Closes the belt drive on one side of a pool robot, and supports the outer ends of two belt pulleys. Dealers remove it to change belts.

Datum: x outward from the robot's middle plane, y along the robot from its centre, z from the ground.

- Pulley axes: y = ±160.2, z = 47.5. Each pulley runs on a plastic sleeve with an 11 mm bore, flattened 4.8 mm from its axis, from x = 186 to 203.2. The sleeve must not turn.
- Load on each sleeve, across the axis at x = 194: 130 N at rated torque, 260 N when the drive stalls.
- Side plate bosses, about 7.6 mm across, for 3.5 mm screws: at y = ±64, z = 109.5, faces at x = 203.5; at y = ±93, z = 55, faces at x = 198.5.
- A separate trim piece fills the lower middle, 212 mm wide at z = 19 and 132 at z = 69. Its 2.5 mm ears lie on the lower bosses.
- Inside, each sleeve ends in a flange 54 mm across, from x = 201.2 to 203.2. A belt runs round both pulleys, 53 mm high, from x = 183 to 199. Brush rollers on the same axes, 95 mm across, reach x = 160. The robot's shell surrounds the cover above z = 97, with a 0.4 mm gap.
- Room: |x| up to 225, z above 10. The folded handle's arms come to rest on the top edge, at about z = 163.
- Sun, chlorine, knocks against pool walls.
- 30,000 a year.

This is an outer skin that also holds bearings, so position matters as much as looks. It is moulded in ASA for the sun, with a 2.5 mm wall and a crowned face that sheds knocks.

Two 11 mm stubs stand inside for the pulley sleeves. Each has a flat that stops its sleeve from turning, and is cored to about 6.5 mm to lessen the sink mark outside. Its foot is still 3.9 mm thick where it meets the 2.5 mm skin, so a faint ring will show unless the crown is textured. At the stall's 260 N, 9 mm from the root, a stub sees about 2,340 N mm / 117 mm³ = 20 MPa, about half of ASA's strength.

The skin behind the stubs is too weak on its own. There the lever is about 18 mm, and 4,680 N mm through a stub's 14 mm foot would bend the bare 2.5 mm wall, reckoned as flat, to about 3 × 4,680 / (π × 7 × 2.5²) = 102 MPa, over twice ASA's strength; rated torque gives half of that. So eight radial ribs, 1.5 mm thick, stand round each foot, from x = 203.7, which clears the sleeve's flange by 0.5 mm, to the skin, and out to 32 mm from the axis or to the side wall.

The two ribs in line with the pull take a quarter of the moment each, 1,170 N mm at the axis and about 880 at the foot's edge. Rib and skin together then see about 880 N mm / 27 mm³ = 33 MPa at stall, about three quarters of ASA's strength. Past the ribs' ends the bare skin sees about 3 × 4,680 / (π × 32 × 2.5²) = 22 MPa. At 60% of the skin's thickness the ribs may show outside as faint lines, which the same texture hides.

Screws alone would let the stubs wander by their clearance. One upper screw well therefore has a round socket that fits over the plate's boss, and the other a slot 1.2 mm longer, which fixes the angle without fighting the spacing.

All four screws sit in deep wells, out of reach of pool walls. The lower wells end at x = 201, so they clamp the trim piece's 2.5 mm ears on the bosses. The lower edge arches over that piece, with a bevel round it. The top edge ends at about z = 163, where it stops the handle's arms.

The model, in FreeCAD:

```python
"""Side cover."""

import math
import FreeCAD as App
import Part
from FreeCAD import Vector


def mirrored(half):
    """Corners (a, b, radius) of a whole outline from those of its right half, counter-clockwise."""
    return [*half, *[(-c[0], *c[1:]) for c in reversed(half) if c[0]]]


def oblong(a0, a1, b0, b1, radius=0):
    return [(a0, b0, radius), (a1, b0, radius), (a1, b1, radius), (a0, b1, radius)]


def centred(length, width, radius=0, a=0, b=0):
    return oblong(a - length / 2, a + length / 2, b - width / 2, b + width / 2, radius)


BOTH = (1, -1)
WALL, DRAFT, EASE = 2.5, 1.0, 0.6  # EASE: the draft of ribs, bosses and bores
CLEAR = 3.9
BOSS = 7.5
WELL = 8
TAKE_UP = 0.4  # the belts have no tensioner: their centres are this much long, for the bearings' play and a light pretension
ROLLER_Y, ROLLER_D = 160 + TAKE_UP / 2, 95
ROLLER_Z = ROLLER_D / 2
COVER_X, COVER_BACK, COVER_ROUND = 219.5, 203.5, 3
COVER = mirrored([(66, 69, 12), (106, 19, 8), (150, 14, 60), (191.5, 23, 26), (191, 60, 34), (120, 159, 24), (86, 165, 20), (48, 139, 8)])
COVER_ROWS = (0, 45, 90, 135, 180)  # heights at which the crown's x is given, for each y
COVER_CROWN = {0: (213, 218.5, 218.8, 208, 189), 70: (212, 218.5, 218.6, 209, 191), 130: (208, 217, 215, 204, 186), 170: (204, 212.5, 207, 192, 172), 205: (196, 203, 195, 177, 155)}
BEVEL, BEVEL_ROUND = [(205.2, mirrored([(113, 0), (63, 62, 8)])), (COVER_X + 2, mirrored([(186, 0), (88, 104, 24)]))], 20  # round the insert
SKIRT_EDGE = [(140, -5), (COVER_BACK, -5), (COVER_BACK, 22), (178, 58, 60), (161, 90), (161, 96), (154, 99), (154, 101), (176, 120), (186, 146), (186, 200), (140, 200)]
COVER_SCREWS = [(s * y, z) for y, z in ((64, 109.5), (93, 55)) for s in BOTH]
PULLEY_X = (168, 179.5, 182.5, 200)
SLEEVE, STUB_D, STUB_FLAT, STUB_X = (15, 54, 2), 11, 4.8, 186  # journal, flange and its thickness; the cover's stub
END_FLOAT = 1.2  # between pulley and sleeve, for the scatter of the roller's mouldings
SHOULDER_X = PULLEY_X[3] + END_FLOAT + SLEEVE[2]
PLAN, SIDE = App.Placement(), App.Placement(Vector(0, 0, 0), App.Rotation(Vector(1, 1, 1), 120))  # sketches in (x, y) along z, and in (y, z) along x
FRONT = App.Placement(Vector(0, 0, 0), App.Rotation(Vector(1, 0, 0), 90))  # sketches in (x, z) along -y
X, Z = Vector(1, 0, 0), Vector(0, 0, 1)
RIGHT_ROLLERS = [App.Placement(Vector(0, s * ROLLER_Y, ROLLER_Z), SIDE.Rotation) for s in BOTH]  # rear and front: z along the roller, y up


def lean(height, draft=DRAFT):
    return abs(height) * math.tan(math.radians(draft))


def outline(corners, inset=0.0, height=0.0, on=PLAN):
    """A wire of lines and arcs through counter-clockwise corners (a, b, radius), moved inward by inset."""
    spots, turns = [Vector(c[0], c[1], 0) for c in corners], []
    for k, corner in enumerate(corners):
        come = (spots[k] - spots[k - 1]).normalize()
        go = (spots[(k + 1) % len(spots)] - spots[k]).normalize()
        angle = math.atan2(come.cross(go).z, come.dot(go))
        spot = spots[k] + Z.cross(come + go) * (inset / (1 + come.dot(go)))
        radius = max(corner[2] - inset * math.copysign(1, angle), 0.2) if len(corner) > 2 and corner[2] else 0
        run = radius * math.tan(abs(angle) / 2)
        middle = spot + (go - come).normalize() * (radius * (1 / math.cos(angle / 2) - 1))
        turns.append((spot - come * run, middle, spot + go * run))
    edges = []
    for k, (start, middle, end) in enumerate(turns):
        if (end - start).Length > 1e-6:
            edges.append(Part.Arc(start, middle, end).toShape())
        edges.append(Part.LineSegment(end, turns[(k + 1) % len(turns)][0]).toShape())
    place = on * App.Placement(Vector(0, 0, height), App.Rotation())
    return Part.Wire(edges).transformed(place.toMatrix())


def stack(levels, on=PLAN):
    """A loft through (height, corners, inset) levels."""
    return Part.makeLoft([outline(corners, inset, h, on) for h, corners, inset in levels], True, True)


def prism(corners, start, end, draft=0.0, inset=0.0, on=PLAN):
    """An extrusion from start to end that narrows by its draft."""
    if draft:
        return stack([(start, corners, inset), (end, corners, inset + lean(end - start, draft))], on)
    return Part.Face(outline(corners, inset, start, on)).extrude(on.Rotation.multVec(Z) * (end - start))


def post(at, way, d, length, draft=EASE):
    """A boss, or the pin that cores a hole: d across at its root, narrowing along way."""
    if draft:
        return Part.makeCone(d / 2, d / 2 - lean(length, draft), length, Vector(*at), way)
    return Part.makeCylinder(d / 2, length, Vector(*at), way)


def bore(at, way, d, depth):
    return post(at, way, d, depth, 0)


def cover_blank(inset=0.0):
    return prism(COVER, 145 - inset, 225, DRAFT, inset - lean(55 + inset), SIDE)


def cover_body(inset=0.0):
    """The side cover, solid: its outline under the crown, less the bevel round the insert."""
    columns = sorted({s * y for y in COVER_CROWN for s in BOTH})
    ribs = []
    for y in columns:
        curve = Part.BSplineCurve()
        curve.interpolate(Points=[Vector(x - inset * 1.08, y, z) for x, z in zip(COVER_CROWN[abs(y)], COVER_ROWS)],
                          Parameters=[float(z) for z in COVER_ROWS])
        ribs.append(Part.Wire([curve.toShape()]))
    skin = Part.makeLoft(ribs, False, False, False, 8).Faces[0]
    blank = cover_blank(inset)
    bevel = stack([(x - inset * 1.08, corners, 0) for x, corners in BEVEL], SIDE)
    body = blank.common(skin.extrude(X * -90)).cut(bevel)
    if not inset:
        for neighbour, radius in ((bevel, BEVEL_ROUND), (blank, COVER_ROUND)):
            crown = max([f for f in body.Faces if f.CenterOfMass.x > 180], key=lambda f: f.Area)
            edges = []
            for e in crown.Edges:
                middle = Part.Vertex(e.valueAt((e.FirstParameter + e.LastParameter) / 2))
                if neighbour.Shells[0].distToShape(middle)[0] < 0.02:
                    edges.append(e)
            body = body.makeFillet(radius, edges)
    return body


def cover_trim():
    """What is taken off the back of the side cover, for the body and the belts."""
    return [prism(SKIRT_EDGE, -220, 220, on=FRONT), prism(mirrored([(145, -8), (145, 30), (100, 85)]), 150, COVER_BACK, -8, on=SIDE)]


def cover_foot_x(z):
    """The back of the cover's wells; the lower ones are deeper."""
    return COVER_BACK - WALL * (z < 80)


def stub():
    """The side cover's stub for a pulley sleeve, which its flat keeps from turning."""
    pin = post((0, 0, SHOULDER_X), -Z, STUB_D, SHOULDER_X - STUB_X)
    pin = pin.rotated(Vector(0, 0, 0), Z, -90)  # the cone's seam goes with the flat
    return pin.cut(prism(oblong(-9, 9, STUB_FLAT, 9), SHOULDER_X, STUB_X - 1, -EASE))


cover = cover_body().cut(cover_body(WALL))
cover = cover.cut(cover_trim())
inside = cover_body(WALL / 2)
cover = cover.fuse([post((COVER_X, y, z), -X, WELL + 5, COVER_X - cover_foot_x(z)).common(inside) for y, z in COVER_SCREWS])

(y, z), socket = COVER_SCREWS[0], BOSS + 0.2  # a round socket and a slot, on the upper wells, locate the cover on the plate's bosses
cover = cover.fuse(post((COVER_BACK, y, z), -X, WELL + 3.6, 2.5).cut(post((COVER_BACK, y, z), -X, socket, 2.5, -3)))
slot = prism(centred(socket + 1.2, socket, socket / 2 - 0.2, -y, z), COVER_BACK, COVER_BACK - 2.5, -3, on=SIDE)
cover = cover.fuse(post((COVER_BACK, -y, z), -X, WELL + 3.6, 2.5).cut(slot))

cover = cover.fuse([post((COVER_X, s * ROLLER_Y, ROLLER_Z), -X, STUB_D + 3, COVER_X - SHOULDER_X).common(inside) for s in BOTH])
rib = prism(centred(64, 1.7), COVER_X, SHOULDER_X + 0.5, EASE)  # across a stub's foot: 1.5 thick at the skin, and clear of the sleeve's flange
star = rib.fuse([rib.rotated(Vector(0, 0, 0), Z, a) for a in (45, 90, 135)]).removeSplitter()
cover = cover.fuse([star.transformed(place.toMatrix()).common(inside) for place in RIGHT_ROLLERS])  # they spread the belt's pull into the skin
cover = cover.fuse([stub().transformed(place.toMatrix()) for place in RIGHT_ROLLERS])
cover = cover.cut([post((STUB_X, s * ROLLER_Y, ROLLER_Z), X, STUB_D - 4.4, 25) for s in BOTH])
cover = cover.cut([hole for y, z in COVER_SCREWS for hole in (
    post((COVER_X + 1, y, z), -X, WELL + 1, COVER_X + 1 - cover_foot_x(z) - WALL),
    bore((cover_foot_x(z), y, z), X, CLEAR, 4))])

result = cover.removeSplitter()
Part.show(result)
```
